One support is missing under the front of our robot's deck. It stands on the centre line, 127 mm ahead of the robot's centre, and carries up to 400 N of the payload down to the frame.

Its foot rests on a 4 mm steel bridge, top face 99 mm above the floor, with a 5.5 mm hole. Right below that hole is a standoff with an M5 thread, 15 mm deep. The deck's underside is at 271 mm; the deck is 5 mm thick and takes a countersunk M5 × 16 screw from above. A scanner body ends 10 mm ahead of the support's axis. Just under it, about 193 mm above the floor, the edge of the moulded front shell comes nearer, to 8.3 mm ahead of the axis; the shell can shift 0.4 mm on its screws. It must be possible to tighten the part with a spanner before the deck goes on. Dry interior; 1,000 a year.

The distance between bridge and deck fixes the body at 172 mm. I make it from 13 mm hexagon bar, so a spanner can turn it anywhere along its length and most of the surface needs no machining. Its corners reach 7.5 mm from the axis, which leaves at least 2.5 mm to the scanner wherever the thread stops, but only 0.8 mm to the shell's edge. The shell's shift can take half of that, and moulding scatter the rest, so the bar as drawn is too thick: it must change to 11 mm, which makes the gap 1.9 mm. Under 400 N the tapped end, where 127 mm² remain, sees about 3 MPa; in 11 mm bar 85 mm² remain, and it sees 4.7 MPa.

The lower end is turned to an M5 stud 14 mm long: 4 mm pass the bridge and 10 mm enter the standoff, so one part clamps both. A 2 mm undercut at the stud's root lets the shoulder seat flat on the bridge.

The upper end is tapped M5, 14 mm deep, for the 11 mm of screw that come through the deck. Free-cutting steel suits the two threads, and zinc plating is enough indoors.

The part in FreeCAD (millimetres):

```python
"""Front post. Stands on the bridge close behind the scanner. z = 0 is its shoulder, on the bridge's top face, 99 mm above the floor."""

import math

import FreeCAD as App
import Part
from FreeCAD import Vector

DOWN = Vector(0, 0, -1)
PITCH = {2: 0.4, 3: 0.5, 4: 0.7, 5: 0.8, 6: 1, 8: 1, 22: 1}
TOP_Z = 276
DECK_T = 5
DECK_Z = TOP_Z - DECK_T
CASTER_H = 95
BRIDGE_T = 4
SHELF_Z = CASTER_H + BRIDGE_T
POST_AF, POST_TAP, POST_RELIEF = 13, 14, 2
FRONT_POST = (DECK_Z - SHELF_Z, 5, 14)


def hex_post(length, d, stud):
    """Hexagon bar: a stud below, M5 tapped above."""
    r = POST_AF / 2 / math.cos(math.pi / 6)
    corners = [Vector(r * math.cos(i * math.pi / 3), r * math.sin(i * math.pi / 3), 0) for i in range(6)]
    bar = Part.Face(Part.makePolygon(corners + corners[:1])).extrude(Vector(0, 0, length))

    thread = Part.makeCylinder(d / 2, stud - POST_RELIEF, Vector(0, 0, -stud))
    tip = [e for e in thread.Edges if abs(e.CenterOfMass.z + stud) < 0.01]
    thread = thread.makeChamfer(0.6, tip)
    relief = Part.makeCylinder(d / 2 - 0.7 * PITCH[d], POST_RELIEF, Vector(0, 0, 0), DOWN)
    post = bar.fuse([relief, thread]).removeSplitter()

    top = Vector(0, 0, length)
    tap = Part.makeCylinder(5 / 2, POST_TAP, top, DOWN)
    drill = Part.makeCylinder(4.2 / 2, POST_TAP + 3, top, DOWN)
    return post.cut(tap).cut(drill)


result = hex_post(*FRONT_POST)
Part.show(result)
```
